Front half of a toy bulldog's head: brows, muzzle, folds, smile. Datum: floor under the dog's waist pin; x tailward, z up; mm.
- Back half: meets it at x -22.5, with three holes 1.68 wide, 6 deep, at (y, z) (0, 54.5) and (±6.5, 39).
- Chest: joint at z 29.8. Its deck, underside z 28, has an opening 5.7 square round x -22.5; both head halves hook under it and share a 90 N pull.
- Eyes: rim centres (-34.9, ±8.8, 47.4), looking 23° outward; 5.4 across, backs tapering 45° over 0.9, stems 1.8 thick running 2.8 back along x.
- Nose: (-40.4, 0, 45.6), 5.6 x 4.4, stem likewise.
- Ears: each must stand a 90 N pull and has a foot to hold down at the seam, its top 9.1 from the middle at z 55.1, sloping 42°. The inner lip rests 6.5 from the middle at z 59.15, sloping 21°.
- 300,000 a year.

The face sells the toy, so I mould it in ABS as one shell, about 1.3 mm thick and drawn straight forward. Everything in it has to suit that draw. The eye and nose seats are open to the front, and their stem holes run along x, which lets pins form them without slides.

At the seam three pegs, 1.6 mm thick and 2 mm long, locate the back half for gluing. Below the neck stands half of a T-shaped lug, with a flange 8.6 mm wide and 1.6 mm thick. Over both halves, each side takes 45 N on 5.6 mm of flange, which is about 15 MPa at its root.

A ledge inside each temple lies over the ear's foot, so that closing the head traps the ears. A small flat land outside carries each ear's lip and lets the face slide in under it. The smile is a groove of 0.3 mm radius, cut along the skin. As drawn it doesn't suit the draw: toward the corners of the mouth, where the skin runs steeply back, its front wall is undercut by 0.1 to 0.2 mm. Before the mould is made, that wall must be laid forward until it opens along x with 1° of draft, which widens the groove there from 0.6 to about 1 mm.

The model, in CadQuery:

```python
"""Face."""

import math
import cadquery as cq

WALL = 1.2  # shells
DRAFT, LEAST_DRAFT = 1, 0.6
PLAY = 0.1  # a side, between moulded pieces
GLUE_GAP = 0.04
LEAD_IN = 0.3  # on pegs, tabs and the mouths of holes
NECK_X, NECK_Z, NECK_RISE = -22.5, 29.8, 30  # the neck's joint lies under the collar and rises behind the head's seam
LUG_L, LUG_W, FLANGE_W, FLANGE_T, DECK_Z = 5.6, 5.6, 8.6, 1.6, 28  # a T-shaped lug under the head is trapped by the chest's deck
SKULL_Z = 47.8
EYE_AT = (-34.9, -8.8, 47.4)
EYE_YAW = 23
EYE_D = 5.4
EYE_BACK = 0.9
STEM_D, STEM_L = 1.8, 2.8  # eyes and nose
NOSE_X = -40.4
NOSE_Z = 45.6
NOSE_OUTLINE = [(0, 2), (2, 1.6), (2.8, 0.3), (1.9, -1.3), (0, -2.4), (-1.9, -1.3), (-2.8, 0.3), (-2, 1.6)]
MOUTH_R = 0.3
PHILTRUM = [(-41.6, 0, 43.6), (-41.8, 0, 42.2), (-41.6, 0, 40.9), (-40.9, 0, 39.7)]
LIP = [(-41.2, 1.3, 39.3), (-41.3, 2.9, 38.6), (-40.9, 4.8, 37.4), (-39.8, 5.7, 36.5), (-38.1, 5.7, 35.8), (-35.4, 6.2, 35.4), (-33.4, 8.3, 36.1),
       (-31.2, 10.2, 37.3)]
HEAD_PEGS = [(0, 54.5), (-6.5, 39), (6.5, 39)]
HEAD_PEG_D = 1.6
HEAD_PEG_L = 2
HEAD_POST_D = 2.4
EAR_LEDGE, EAR_LAND = (9.1, 55.1, 42), (6.5, 59.15, 21)  # y, z and tilt; the land is flat, so that the face slides in under the ear's inner lip
LEDGE_W, LAND_L, LAND_W = 7.4, 5, 1.5


def egg(centre, radii, blend, full=2, back=None):
    """An ellipsoid, squarer as full rises over 2, with a radius of its own toward the tail. Off the middle it stands on both sides."""
    (cx, cy, cz), (front, ry, rz) = centre, radii

    def away(x, y, side, z):
        rx = back if back and x > cx else front
        u, v, w = abs(x - cx) / rx, abs(side - cy if cy else y) / ry, abs(z - cz) / rz
        a, b, c = u ** (full - 1), v ** (full - 1), w ** (full - 1)
        total = a * u + b * v + c * w + 1e-12
        return (total - total ** (1 - 1 / full)) / (math.hypot(a / rx, b / ry, c / rz) + 1e-12)
    return away, blend


def limb(start, end, blend):
    """A tapered rod with round ends, from one (x, y, z, radius) to another."""
    (x0, y0, z0, r0), length = start, math.dist(start[:3], end[:3])
    ax, ay, az, taper = ((b - a) / length for a, b in zip(start, end))
    lean = taper / math.sqrt(1 - taper ** 2)

    def away(x, y, side, z):
        px, py, pz = x - x0, (side if y0 or ay else y) - y0, z - z0
        along = px * ax + py * ay + pz * az
        off = math.sqrt(abs(px * px + py * py + pz * pz - along * along))
        foot = min(max(along + off * lean, 0), length)
        return math.hypot(off, along - foot) - r0 - taper * foot
    return away, blend


def eyelid(centre, radius, thickness, blend):
    """A ring round the eye's line of sight."""
    cos, sin = math.cos(math.radians(EYE_YAW)), math.sin(math.radians(EYE_YAW))

    def away(x, y, side, z):
        px, py, pz = x - centre[0], side - centre[1], z - centre[2]
        along = py * sin - px * cos
        return math.hypot(math.sqrt(abs(px * px + py * py + pz * pz - along * along)) - radius, along) - thickness
    return away, blend


def trim(normal, at, blend):
    """Carves away all that lies beyond a plane."""
    nx, ny, nz = normal
    return (lambda x, y, side, z: at - nx * x - ny * y - nz * z), -blend


def depth(masses, x, y, z):
    """How far a point lies outside the blended masses."""
    side, total = math.hypot(y, 0.5), 1e3
    for away, blend in masses:
        sign = 1 if blend > 0 else -1
        a, b, reach = sign * total, away(x, y, side, z), abs(blend)
        total = sign * (min(a, b) - max(reach - abs(a - b), 0) ** 3 / (6 * reach * reach))
    return total


def on_skin(masses, start, way, inset=0):
    """Where a line from a point inside comes out of the masses."""
    (x, y, z), (dx, dy, dz) = start, way

    def outside(t):
        return depth(masses, x + dx * t, y + dy * t, z + dz * t) + inset
    a, at_a = 0, outside(0)
    while (at_b := outside(b := a + min(max(-at_a, 0.4), 4))) < 0:
        a, at_a = b, at_b
    while abs(at_c := outside(c := (a * at_b - b * at_a) / (at_b - at_a))) > 1e-4:
        a, at_a, b, at_b = (c, at_c, b, at_b / 2) if at_c < 0 else (a, at_a / 2, c, at_c)
    return cq.Vector(x + dx * c, y + dy * c, z + dz * c)


def faired(rows, count):
    """So many rows at even steps along the cubic B-spline that the given rows control."""
    rows = [[2 * a - b for a, b in zip(rows[0], rows[1])], *rows, [2 * a - b for a, b in zip(rows[-1], rows[-2])]]
    for k in range(count):
        place = k * (len(rows) - 3) / (count - 1)
        i = min(int(place), len(rows) - 4)
        t = place - i
        weights = ((1 - t) ** 3, 3 * t ** 3 - 6 * t * t + 4, -3 * t ** 3 + 3 * t * t + 3 * t + 1, t ** 3)
        yield [sum(w * v for w, v in zip(weights, column)) / 6 for column in zip(*rows[i:i + 4])]


def closed(points):
    return cq.Wire.assembleEdges([cq.Edge.makeSpline(points, periodic=True, parameters=list(range(len(points) + 1)))])


def sculpt(masses, spine, rings, points, plane, inset=0):
    """A loft through rings round a spine of (x, y, z, rise): each is where a cone about the plane's normal meets the skin.
    The first and the last are flat. An even number of rings that doesn't end in 8 keeps the loft free of ripples."""
    turns = [math.tau * k / points + 0.6 for k in range(points)]
    sections = []
    for *centre, rise in faired(spine, rings):
        ways = [plane.xDir * math.cos(t) + plane.yDir * math.sin(t) + plane.zDir * math.tan(math.radians(rise)) for t in turns]
        sections.append([on_skin(masses, centre, way.normalized().toTuple(), inset) for way in ways])
    for i in (0, -1):
        height = sum(p.dot(plane.zDir) for p in sections[i]) / points
        sections[i] = [p + plane.zDir * (height - p.dot(plane.zDir)) for p in sections[i]]
    return cq.Solid.makeLoft([closed(ring) for ring in sections[::-1]])


DOWN = (0, 0, -1)
SKULL = [egg((NECK_X, 0, SKULL_Z), (15.6, 14.1, 12.3), 1, 2.2, 10.2),
         limb((-21.2, 0, 31, 10.3), (NECK_X, 0, 41, 10.8), 4),  # neck
         egg((NECK_X, 0, 39.6), (15, 12.5, 7.6), 4, 2.1, 11.6),  # jowls
         trim(DOWN, -26, 3)]
BROW = egg((-31.3, 5, 51.4), (6.3, 6.4, 5.6), 3)
FURROW = limb((-38.9, 0, 50.5, 0.7), (-37.3, 0, 55.5, 0.7), -3)  # between the brows
MUZZLE = [egg((-33.8, 0, 37), (6.7, 6, 4.1), 3),  # chin
          egg((-35.6, 0, 43.5), (6, 5.4, 4.7), 3),
          egg((-33, 5.3, 40.4), (6, 4.6, 4.5), 4, 2, 10)]  # cheek
FLEW = limb((-39.2, 2.5, 42.1, 3.2), (-37.8, 4.6, 39.7, 4.1), 1.4)
FACE = [*SKULL, BROW,
        egg((-37.6, 9.6, 47.8), (3.6, 5, 4.4), -3),  # eye socket
        limb((-32, 9.9, 47.5, 1.9), (-27, 10.3, 47.5, 2.8), 2),  # temple
        egg((-32.4, 7.5, 47.5), (3.5, 3.9, 3.9), 0.8),  # eyeball
        eyelid((-34.6, 8.65, 47.5), 3, 0.65, 0.7),
        FURROW,
        *MUZZLE,
        FLEW,
        egg((-39.3, 0, 45.6), (2.1, 3.3, 2.4), 1, 2.6, 4),  # bridge
        limb((-38, 0, 48.2, 0.9), (-37.3, 3.6, 46.8, 0.6), 0.6),  # two folds over the nose
        limb((-39.6, 1.2, 47.3, 0.8), (-39, 3.5, 45.5, 0.6), 0.6)]
FACE_ROOM = [*SKULL, BROW, egg((-37.6, 9.8, 47.6), (3.9, 5.2, 4.6), -3.5), FURROW, *MUZZLE, (FLEW[0], 2.4),
             egg((NOSE_X - 2, 0, NOSE_Z), (2, 4, 3.2), -2, 3)]  # the nose's seat
FORWARD = cq.Plane((0, 0, 0), (0, 0, -1), (-1, 0, 0))
FACE_SPINE = [(-21.5, 0, 44, 0), (-23, 0, 44, 8), (-24, 0, 44, 17), (-25, 0, 44, 24), (-26, 0, 44, 30), (-26.5, 0, 44, 35), (-27, 0, 44, 40),
              (-27.5, 0, 44, 45), (-28, 0, 44, 50), (-28.5, 0, 44.3, 55), (-29, 0, 44.7, 60), (-29.5, 0, 45.1, 66), (-30, 0, NOSE_Z, 72),
              (-30.5, 0, NOSE_Z, 78), (-31, 0, NOSE_Z, 84)]
FACE_ROOM_SPINE = [(-21, 0, 43, 0), (-24, 0, 43, 8), (-26, 0, 43, 20), (-28, 0, 43, 33), (-29, 0, 43, 46), (-30, 0, 43, 59), (-30.5, 0, 43, 72), (-31, 0, 43, 86)]


def groove(path, radius, inside):
    """A round groove along points of the skin, half sunk into it."""
    rings = []
    for k, centre in enumerate(path):
        along = (path[min(k + 1, len(path) - 1)] - path[max(k - 1, 0)]).normalized()
        across = along.cross(centre - inside).normalized()
        rings.append(closed([centre + (across.cross(along) * math.cos(t * math.tau / 8) + across * math.sin(t * math.tau / 8)) * radius for t in range(8)]))
    return cq.Solid.makeLoft(rings)


def neck_line(lift=0):
    """The joint between chest and head, from front to back, as (x, z)."""
    return [(NECK_X - 25, NECK_Z + lift), (NECK_X, NECK_Z + lift), (NECK_X + 20, NECK_Z + lift + 20 * math.tan(math.radians(NECK_RISE)))]


def nose_outline(size=1, x=0, z=0):
    return closed([cq.Vector(x, py * size, z + pz * size) for py, pz in NOSE_OUTLINE])


def eye_back(play=0):
    """The eye's conical back and its stem, for a left eye at the origin."""
    sight = cq.Vector(math.cos(math.radians(EYE_YAW)), math.sin(math.radians(EYE_YAW)), 0)
    cone = cq.Solid.makeCone(EYE_D / 2 + play, EYE_D / 2 - EYE_BACK + play, EYE_BACK + play, cq.Vector(0, 0, 0), sight)
    stem = cq.Workplane("YZ", origin=(0.6, 0, 0)).circle(STEM_D / 2 + play).extrude(STEM_L + 40 * play - 0.6)
    return cq.Workplane(obj=cone).union(stem)


def mouth_line(points, radius):
    """A groove in the face, along a line through these points."""
    inside = cq.Vector(-33, 0, 41)
    line = cq.Edge.makeSpline([cq.Vector(*p) for p in points])
    count = 31 if line.Length() > 10 else 3
    path = [on_skin(FACE, inside.toTuple(), (line.positionAt(k / count) - inside).normalized().toTuple()) for k in range(count + 1)]
    return groove(path, radius, inside)


def ear_seat(y, z, tilt, side=-1):
    """A plane under the left ear, or the right: its origin lies in the head's seam, and its x runs toward the tail."""
    return cq.Plane((NECK_X, side * y, z), (1, 0, 0), (0, side * math.sin(math.radians(tilt)), math.cos(math.radians(tilt))))


def head_shell(skin, room, plane, post_d):
    """One half of the head; the plane lies in the seam and faces that half."""
    def side(lift):
        front, *rest = neck_line(lift)
        return (cq.Workplane("XZ")
                .polyline([(front[0], front[1] + 25 * math.tan(math.radians(DRAFT))), *rest, (rest[-1][0], 70), (front[0], 70)])
                .close().extrude(25, both=True))
    half = cq.Workplane(plane).rect(100, 200).extrude(50)
    flange = DECK_Z - PLAY - 0.03
    outline = [(LUG_W / 2, NECK_Z + 2.4), (LUG_W / 2, flange), (FLANGE_W / 2, flange), (FLANGE_W / 2, flange - FLANGE_T)]
    lug = cq.Workplane(plane).polyline([*outline, *[(-x, y) for x, y in outline[::-1]]]).close().extrude(LUG_L / 2)
    posts = cq.Workplane(plane).workplane(offset=-3).pushPoints(HEAD_PEGS).circle(post_d / 2).extrude(23, taper=-LEAST_DRAFT)
    hollow = room.intersect(side(1.4)).cut(posts)
    return skin.intersect(side(0.03)).intersect(half).union(lug).cut(hollow)


seam = cq.Plane((NECK_X, 0, 0), (0, -1, 0), (-1, 0, 0))

skin = cq.Workplane(obj=sculpt(FACE, FACE_SPINE[::-1], 64, 144, FORWARD))
for side in (-1, 1):
    land = ear_seat(*EAR_LAND, side).rotated((0, -LEAST_DRAFT, 0))
    skin = skin.union(cq.Workplane(land).slot2D(2 * LAND_L, LAND_W).extrude(-1.2))

room = cq.Workplane(obj=sculpt(FACE_ROOM, FACE_ROOM_SPINE, 34, 80, FORWARD, WALL + PLAY))
spread = 2 * 12 * math.tan(math.radians(LEAST_DRAFT))
for side in (-1, 1):
    seat = ear_seat(*EAR_LEDGE, side)
    ledge = (cq.Workplane(cq.Plane(seat.origin + cq.Vector(2, 0, 0), seat.yDir * -1, (-1, 0, 0)))
             .center(0, 1.5).rect(LEDGE_W, 3)
             .workplane(offset=12).rect(LEDGE_W + spread, 3 + spread)
             .loft(ruled=True))
    room = room.cut(ledge)

face = head_shell(skin, room, seam, HEAD_POST_D)
pegs = (cq.Workplane(seam).pushPoints(HEAD_PEGS).circle(HEAD_PEG_D / 2).extrude(-HEAD_PEG_L)
        .faces(">X").edges().chamfer(LEAD_IN))
face = face.union(pegs)

face = face.cut(cq.Workplane(obj=mouth_line([*LIP[::-1], PHILTRUM[-1], *[(x, -y, z) for x, y, z in LIP]], MOUTH_R)))
face = face.cut(cq.Workplane(obj=mouth_line(PHILTRUM, MOUTH_R - 0.06)))

eye = eye_back(GLUE_GAP).translate(EYE_AT)
front = max(eye.faces("%PLANE").vals(), key=lambda f: f.Area())
eye = eye.union(cq.Workplane(obj=cq.Solid.extrudeLinear(front, cq.Vector(-8, 0, 0))))
face = face.cut(eye).cut(eye.mirror("XZ"))

nose = cq.Face.makeFromWires(nose_outline(1.025, NOSE_X + GLUE_GAP, NOSE_Z))
face = face.cut(cq.Workplane(obj=cq.Solid.extrudeLinear(nose, cq.Vector(-6, 0, 0))))
face = face.cut(cq.Workplane("YZ", origin=(NOSE_X, 0, NOSE_Z)).circle(STEM_D / 2 + GLUE_GAP).extrude(STEM_L + 1))

result = face
```
